We need 150 upper skins a year for a drone's removable left wing. With x outward from the aircraft's centre and y aft, the skin covers x 680 to 1680. Its leading edge runs from y -149 to -104 and its trailing edge from 186 to 100, and there it meets the lower skin. The inside rises to 32 above that seam at the root and 23.6 at the tip, a third of the chord back. Ribs, six of polycarbonate and three of nylon, support it every 90 to 130, and polycarbonate stringers about 50 apart between 22 and 67 % of the chord near the root. An aileron 498 long turns about a line from (1064, 101) to (1562, 78), with a nose radius of 8.4 falling to 5.6. A latch keeper 18 wide, centred on y -90, stands through the skin from the root to x 699.5. At 4 g suction reaches about 1.6 kPa, from -20 to 50 °C.

A metre-long curved shell at this volume suits vacuum forming: one tool, and no undercut if the skin ends where it meets its partner. I use polycarbonate, which stays tough at -20 °C and grows at the same rate as the polycarbonate ribs and stringers; the three nylon ribs grow about half as much again.

The wall is 0.9 mm. Between stringers 50 mm apart, 1.6 kPa bends it by 0.0016 × 50² / (2 × 0.9²) = 2.5 MPa, which is little. Compression is the harder case, as a thin panel can buckle when the wing bends upward; that the skin stays smooth at 4 g is still to be tested.

Two openings are routed after forming. The aileron's bay keeps 1.5 mm from its nose and 1 mm from its ends, with 1.7 mm corner radii that a small cutter leaves. At the root a slot 20 mm wide reaches to x 700.5 and clears the keeper's sides and end by 1 mm. With 0.5 mm there, its corner radii of 1.7 mm would leave the keeper's square corners no room: 1.7 - √2 × (1.7 - 0.5) = 0.003 mm. With 1 mm they leave 1.7 - √2 × (1.7 - 1) = 0.7 mm, and the skin's edge still laps the root rib's wall round the keeper by 0.8 mm. No screws pass through, so the upper surface stays smooth.

CAD program (FreeCAD, mm):

```python
"""Left upper skin."""

import math
import FreeCAD as App
import Part
from FreeCAD import Vector

SEAM = 0.09  # from a formed shell's rim to its parting
WING_JOINT = 680
TIP_CAP = 1680
HALF_SPAN = 1750
ROOT_LE, ROOT_TE, LE_SWEEP, TE_SWEEP = -149, 186, 0.045, -0.086
WING_ABOVE = (32, 23)  # at joint and tip, inside the skin
WING_WALL = 0.9
UPPER_CURVE = (0.33, 2.2, 1.7, 1)  # crest, fullness of the nose, powers of the run-out
CUTTER_CORNER = 1.7
WING_LATCH_AT = (-90, 33.5)
FITTING_HALF = 9
END_GAP = 1
NOSE_GAP = 1.5
AILERON_ENDS, AILERON_DROOP = ((1064, 101, 5), (1562, 78, 3.9)), 5
AILERON = dict(length=math.dist(*AILERON_ENDS), nose=(8.4, 5.6))
Y = Vector(0, 1, 0)


def sin(angle):
    return math.sin(math.radians(angle))


def cos(angle):
    return math.cos(math.radians(angle))


def root_of(f, low, high):
    for _ in range(32):
        middle = (low + high) / 2
        low, high = (middle, high) if f(middle) < 0 else (low, middle)
    return low


def spline(points):
    curve = Part.BSplineCurve()
    curve.interpolate(Points=points, Parameters=[float(k) for k in range(len(points))])
    return curve.toShape()


def line(a, b):
    return Part.LineSegment(a, b).toShape()


def steps(start, end, count):
    return [start + (end - start) * k / count for k in range(count + 1)]


def quadrant(p, q, count):
    """Points on a^p + b^q = 1, from (0, 1) to (1, 0)."""
    turns = [90 * k / count for k in range(1, count)]
    reach = [root_of(lambda r: (r * sin(t)) ** p + (r * cos(t)) ** q - 1, 0, 1.5) for t in turns]
    return [(0, 1), *((r * sin(t), r * cos(t)) for r, t in zip(reach, turns)), (1, 0)]


def contour(le, te, crest_z, curve):
    """One side of an aerofoil, as (y, z) from the leading to the trailing edge."""
    share, n, p, q = curve
    crest = le[0] + share * (te[0] - le[0])
    nose = [(crest + (le[0] - crest) * a, le[1] + (crest_z - le[1]) * b) for a, b in quadrant(n, n, 14)[:0:-1]]
    return nose + [(crest + (te[0] - crest) * a, te[1] + (crest_z - te[1]) * b) for a, b in quadrant(p, q, 16)]


def grown(points, by):
    """A contour across x, moved out along its normals; its leading edge keeps its height."""
    moved = [points[0] - Y * by]
    for k in range(1, len(points)):
        t = points[min(k + 1, len(points) - 1)] - points[k - 1]
        moved.append(points[k] + Vector(0, -t.z, t.y).normalize() * by)
    return moved


def foil_skin(sections, wall):
    """A formed aerofoil skin over the given inner contours; it wraps round the trailing edge."""
    wires = []
    for inner in sections:
        outer, tail = grown(inner, wall), inner[-1] + Y * wall
        corner = inner[-1] + (outer[-1] - inner[-1] + Y * wall).normalize() * wall
        wires.append(Part.Wire([
            spline(inner),
            line(inner[-1], tail),
            Part.Arc(tail, corner, outer[-1]).toShape(),
            spline(outer),
            line(outer[0], inner[0]),
        ]))
    return Part.makeLoft(wires, True, False)


def wing_line(x):
    le, te = ROOT_LE + LE_SWEEP * (x - WING_JOINT), ROOT_TE + TE_SWEEP * (x - WING_JOINT)
    root, tip = WING_ABOVE
    crest_z = root + (tip - root) * (x - WING_JOINT) / (HALF_SPAN - WING_JOINT)
    return [Vector(x, y, z) for y, z in contour((le, SEAM), (te, SEAM), crest_z, UPPER_CURVE)]


along = Vector(*AILERON_ENDS[1]) - Vector(*AILERON_ENDS[0])
normal = along.cross(Y)
HINGE = App.Placement(
    Vector(*AILERON_ENDS[0]),
    App.Rotation(along, normal.cross(along), normal, "ZXY") * App.Rotation(Vector(1, 0, 0), -AILERON_DROOP),
)


def rounded_prism(corners, radius, z0, z1):
    """A prism over corners in plan, with its upright edges rounded."""
    points = [Vector(x, y, z0) for x, y in corners]
    solid = Part.Face(Part.makePolygon(points + points[:1])).extrude(Vector(0, 0, z1 - z0))
    return solid.makeFillet(radius, [e for e in solid.Edges if e.BoundBox.ZLength > (z1 - z0) / 2])


def aileron_bay():
    """The cut-out for the aileron, in plan."""
    ends = [HINGE.multVec(Vector(x, -r - NOSE_GAP, 0)) for x, r in zip((-END_GAP, AILERON["length"] + END_GAP), AILERON["nose"])]
    aft = HINGE.Rotation.multVec(Vector(0, 110, 0))
    return [(p.x, p.y) for p in (ends[0], ends[1], ends[1] + aft, ends[0] + aft)]


def latch_slot():
    x, y = WING_JOINT - 1, WING_LATCH_AT[0]
    a, b = 43 / 2, FITTING_HALF + 1  # 1 round the keeper, so that its square corners clear the slot's radii
    return [(x - a, y - b), (x + a, y - b), (x + a, y + b), (x - a, y + b)]


skin = foil_skin([wing_line(x) for x in steps(WING_JOINT + 0.3, TIP_CAP - 0.3, 3)], WING_WALL)
for opening in (aileron_bay(), latch_slot()):
    skin = skin.cut(rounded_prism(opening, CUTTER_CORNER, -30, 50))

result = skin
Part.show(result)
```
